A robot's foot rolls sideways about a fore-and-aft axis, on two bearings that stand on the foot plate, one ahead of the ankle's centre and one behind. This part holds one of them. Eighty a year.

From the ankle's centre, the sealed bearing (10 × 26 × 8 mm) lies between 24 and 32 mm along the axis. The foot plate's top is 60 mm below the axis. Three M4 screws come up through it at 0 and ±18 mm across, with two 3 mm dowels at ±9 mm, all in a line 27.5 mm from the centre.

In a hard step the bearing presses down with 1.5 kN. Push-off adds 300 N along the axis, to be taken by the lug whose bearing it pulls toward the ankle's centre. Dust reaches it.

The fore-and-aft push sets the shape: 300 N at 60 mm height is 18 N m at the foot. The lug is therefore widest there, 54 mm, and tapers up to a round of 36 mm about the bearing. At 9 mm thick its base has a section modulus of 54 × 9² / 6 = 729 mm³, so the stress is 25 MPa.

I mill it from 7075-T6 plate. The bearing is pressed into a seat 8 mm deep, which leaves a 1 mm lip on the side toward the ankle's centre. The axial pull goes into that lip and not into the press fit. About 5 mm of metal surrounds the seat.

The lower edge has three M4 threads 10 mm deep, with 2.5 mm of metal on each side. The two dowel holes between them are reamed H7 and placed within 0.015 mm, because they decide whether the two bearings of a foot stand in line.

The model, in build123d:

```python
"""Ankle lug. The origin lies on the roll axis, in the face toward the ankle's centre and 23 mm from it; z points away from the centre and y up."""

import math
from build123d import *

LEAD_IN = 0.5
DOWEL = (3, 10)
REAM = 0.1  # what the drill leaves for the reamer
PITCH = {2: 0.4, 2.5: 0.45, 3: 0.5, 4: 0.7, 5: 0.8, 6: 1, 8: 1.25}
CUT = Mode.SUBTRACT


def across(axis, at):
    """The sketch plane square to an axis. Its coordinates are (y, z) for X, (x, z) for Y and (x, y) for Z."""
    return {"X": Plane.YZ.offset(at), "Y": Plane.XZ.offset(-at), "Z": Plane.XY.offset(at)}[axis]


def seat(way, spot, at):
    """A place on that plane, with its z along way ("+X", "-Z", ...)."""
    axis, sign = way[1], 1 if way[0] == "+" else -1
    plane = across(axis, at)
    return Plane(plane.from_local_coords(tuple(spot)), plane.x_dir, [sign * (axis == a) for a in "XYZ"]).location


def joined(corners):
    """A face from corners (start, middle, end): arcs, with straight lines between them."""
    edges = []
    for (start, middle, end), (following, _, _) in zip(corners, corners[1:] + corners[:1]):
        if (end - start).length > 1e-5:
            edges.append(Edge.make_three_point_arc(start, middle, end))
        if (following - end).length > 1e-5:
            edges.append(Edge.make_line(end, following))
    return Face(Wire(edges))


def outline(points):
    """A face through corners (u, v) or (u, v, fillet radius)."""
    corners = []
    for before, here, after in zip([points[-1], *points], points, [*points[1:], points[0]]):
        p, radius = Vector(*here[:2]), here[2] if len(here) > 2 else 0
        if not radius:
            corners.append((p, p, p))
            continue
        a, b = (Vector(*before[:2]) - p).normalized(), (Vector(*after[:2]) - p).normalized()
        half = math.radians(a.get_angle(b)) / 2
        back = radius / math.tan(half)
        corners.append((p + a * back, p + (a + b).normalized() * (radius / math.sin(half) - radius), p + b * back))
    return joined(corners)


def lobes(circles):
    """A face wrapped anticlockwise round circles (u, v, radius); a negative radius is a hollow."""
    normals = []
    for a, b in zip(circles, [*circles[1:], circles[0]]):
        normals.append(math.atan2(b[1] - a[1], b[0] - a[0]) - math.acos((a[2] - b[2]) / math.dist(a[:2], b[:2])))
    corners = []
    for (u, v, r), first, last in zip(circles, [normals[-1], *normals], normals):
        sweep = (last - first) % math.tau if r > 0 else -((first - last) % math.tau)
        corners.append(tuple(Vector(u + r * math.cos(first + f * sweep), v + r * math.sin(first + f * sweep)) for f in (0, 0.5, 1)))
    return joined(corners)


def prism(axis, shape, start, end, mode=Mode.ADD):
    """Extrudes an outline along an axis."""
    with BuildSketch(across(axis, start)) as sketch:
        add(shape if isinstance(shape, Face) else outline(shape))
    return extrude(sketch.sketch, abs(end - start), dir=[math.copysign(axis == a, end - start) for a in "XYZ"], mode=mode)


def rounds(axis, spots, diameter, start, end, mode=Mode.ADD):
    """Extrudes circles along an axis."""
    with BuildSketch(across(axis, start)) as sketch:
        with Locations(*spots):
            Circle(diameter / 2)
    return extrude(sketch.sketch, abs(end - start), dir=[math.copysign(axis == a, end - start) for a in "XYZ"], mode=mode)


def turned(profile, mode=Mode.ADD, places=(Location(),)):
    """Revolves corners (r, z) or (r, z, chamfer) about the z of each place."""
    points = []
    for before, here, after in zip([profile[-1], *profile], profile, [*profile[1:], profile[0]]):
        p = Vector(*here[:2])
        points += [p + (Vector(*q[:2]) - p).normalized() * here[2] for q in (before, after)] if len(here) > 2 else [p]
    with BuildSketch(Plane.XZ) as sketch:
        Polygon(*points, align=None)
    solid = revolve(sketch.sketch, Axis.Z, mode=Mode.PRIVATE)
    add([place * solid for place in places], mode=mode)


def drilled(axis, spots, diameter, start, end):
    rounds(axis, spots, diameter, start, end, CUT)


def sunk(axis, spots, start, end, profile):
    """Stepped holes (r, depth) from the face at start toward end."""
    way = ("+" if end > start else "-") + axis
    turned([(0, profile[0][1]), *profile, (0, profile[-1][1])], CUT, [seat(way, spot, start) for spot in spots])


def bored(axis, spots, diameter, start, end):
    """A seat with a lead-in."""
    r = diameter / 2
    sunk(axis, spots, start, end, [(r + LEAD_IN, 0), (r, LEAD_IN), (r, abs(end - start))])


def tapped(axis, spots, size, start, end):
    """Blind threads, drilled two pitches deeper."""
    depth, core = abs(end - start), (size - PITCH[size]) / 2
    sunk(axis, spots, start, end, [(size / 2, 0), (size / 2, depth), (core, depth), (core, depth + 2 * PITCH[size])])


def dowel_holes(axis, spots, diameter, start, end, blind=False):
    """Reamed, with a lead-in; under a blind one the drill goes a little deeper."""
    r, depth = diameter / 2, abs(end - start)
    sunk(axis, spots, start, end, [(r + 0.3, 0), (r, 0.3), (r, depth), *[(r - REAM / 2, depth), (r - REAM / 2, depth + 1)] * blind])


CENTRE = [(0, 0)]
ANKLE_BEARING = (10, 26, 8)
LUG_T = 9
ANKLE_SEAT = ANKLE_BEARING[1] - 0.02  # N7
FOOT_TOP = -60
LUG_HOLES = (-18, 0, 18)
LUG_DOWELS = (-9, 9)


def ankle_bearing_seat():
    bored("Z", CENTRE, ANKLE_SEAT, LUG_T, LUG_T - ANKLE_BEARING[2])
    drilled("Z", CENTRE, ANKLE_BEARING[1] - 3, 0, LUG_T)


def foot_dowel_holes(axis, spots):
    dowel_holes(axis, spots, DOWEL[0], FOOT_TOP, FOOT_TOP + DOWEL[1] / 2 + 1, blind=True)


with BuildPart() as lug:
    prism("Z", lobes([(0, 0, 18), (-27, FOOT_TOP, 0), (27, FOOT_TOP, 0)]), 0, LUG_T)
    ankle_bearing_seat()
    tapped("Y", [(x, LUG_T / 2) for x in LUG_HOLES], 4, FOOT_TOP, FOOT_TOP + 10)
    foot_dowel_holes("Y", [(x, LUG_T / 2) for x in LUG_DOWELS])

result = lug.part
```
